One end of a chain conveyor slides outward by up to 25 mm to tension the chain. On each side something must join this end to the fixed side plate, let it slide while screws are slack, and hold it when they are tight.

Datum: the end wheel's axis and the conveyor's underside. End and side plate are both 2 mm stainless and butt together 162 mm from the axis. The end has two 9 mm holes, 135 mm from the axis, 73 and 110 mm high. The side plate has three level slots for M8, 36, 73 and 110 mm high, whose inner ends are 215 mm from the axis before any take-up. Screws are M8 x 12, put in from outside.

Inside, there is room from 5 to 122 mm high. The chain pulls the end inward with 1.8 kN, shared by both sides. Wet surroundings. 120 a year.

A flat plate inside the joint travels with the end. Two screws fix it to the end, and three in the slots clamp it to the side plate.

It is 304, laser cut and tapped, and 8 mm thick. That gives the M8 screws one diameter of thread, so no loose nuts are needed inside. Pulled to 10 kN each, with friction of 0.15, the three slot screws hold 4.5 kN against the 0.9 kN that falls on this side.

The five threads stand at the distances given, 80 mm apart lengthwise. Being 215 mm from the axis, the outer three start at the inner ends of the slots and have the whole 25 mm to go.

The outline is 115 x 102 mm, from 20 to 122 mm high. It reaches 17 mm past the outer threads and 18 past the inner ones.

CAD program (OpenSCAD, mm):

```openscad
// Take-up plate.

$fn = 96;
eps = 0.01;

SEAM = 162;
TRACK_Z = 122;
SPLICE_SCREWS = [[190, 110], [190, 73], [190, 36], [135, 110], [135, 73]];  // from the wheel, and high
SPLICE_T = 8;
TAKE_UP = 25;  // the whole end slides out so far, which takes up 50 of chain; from 40 on, a link comes out and the end goes back

// x points outward from the wheel's axis. The side plate's screws stand further in than listed, at the start of their slots.
holes = [for (s = SPLICE_SCREWS) [-s[0] - (s[0] > SEAM ? TAKE_UP : 0), s[1]]];

// A rectangle from u0 to u1 and from v0 to v1, with corners of radius r.
module rect(u0, u1, v0, v1, r) {
    offset(r = r) offset(delta = -r)
        translate([u0, v0]) square([u1 - u0, v1 - v0]);
}

// Drawn in x and z, and centred on y = 0.
rotate([90, 0, 0])
    difference() {
        linear_extrude(height = SPLICE_T, center = true)
            rect(holes[0][0] - 17, 45 - SEAM, 20, TRACK_Z, 3);
        for (p = holes)
            translate(p) cylinder(d = 8, h = SPLICE_T + 2 * eps, center = true);
    }
```
